- A small visible cap on each side of a drone's camera cradle, on the camera's tilt axis.
- Datum: the flat outer face of the cheek, z = 0 outward.
- Left cheek: a screw well, 3.1 across. The screw's head ends at z = -1.5 and must be hidden.
- Right cheek: a dimple, 3.1 across and 0.45 deep. There is nothing to hide, but both sides should look alike.
- The cheek's face is flat for at least 7 mm round the axis.
- No load but a brush of the hand. It must survive flight vibration.
- For repair it may be prised off.
- 120,000 a year.

One cap should fit both cheeks, and the shallower hole decides its spigot: 0.4 long for a dimple of 0.45. At 3.0 across it has 0.05 a side, enough to centre the cap by itself. On the left it stays more than 1 mm clear of the screw.

So short a spigot can't hold the cap, so adhesive does. The disc is 8.6 across, which gives it a ring of about 50 mm² to stick on and covers the well amply. A blade under the edge lifts it off for repair.

It stands 1.3 proud, with a drafted rim and a broken edge, so that a hand slides over it. ABS bonds readily and takes the colour of the cheek. The cap is injection moulded and parted at its back face, where the parting line can't be seen.

The model, in build123d:

```python
"""Cheek cap. On the left it hides the screw in the cheek's well."""

import math
from build123d import *

DRAFT = 1.0
SCREW_14 = dict(d=1.4, pilot=1.1, clear=1.6, well=3.1, boss=3.1)
CAP_D, CAP_H = 8.6, 1.3
CAP_SPIGOT = 0.4


def lean(height, angle=DRAFT):
    """What a drafted wall gives over its height."""
    return abs(height) * math.tan(math.radians(angle))


def turned(x, y, *steps, on=Plane.XY):
    """A round solid about an upright axis through steps (diameter, height)."""
    profile = Wire.make_polygon([(0, 0, steps[0][1]), *((d / 2, 0, z) for d, z in steps), (0, 0, steps[-1][1])])
    return on * Pos(x, y) * Solid.revolve(Face(profile), 360, Axis.Z)


spigot = SCREW_14["well"] - 0.1
with BuildPart() as cap:
    add(turned(0, 0, (spigot - 0.2, -CAP_SPIGOT), (spigot, 0), (CAP_D, 0), (CAP_D - 2 * lean(CAP_H), CAP_H - 0.3), (CAP_D - 0.6, CAP_H)))

result = cap.part
```
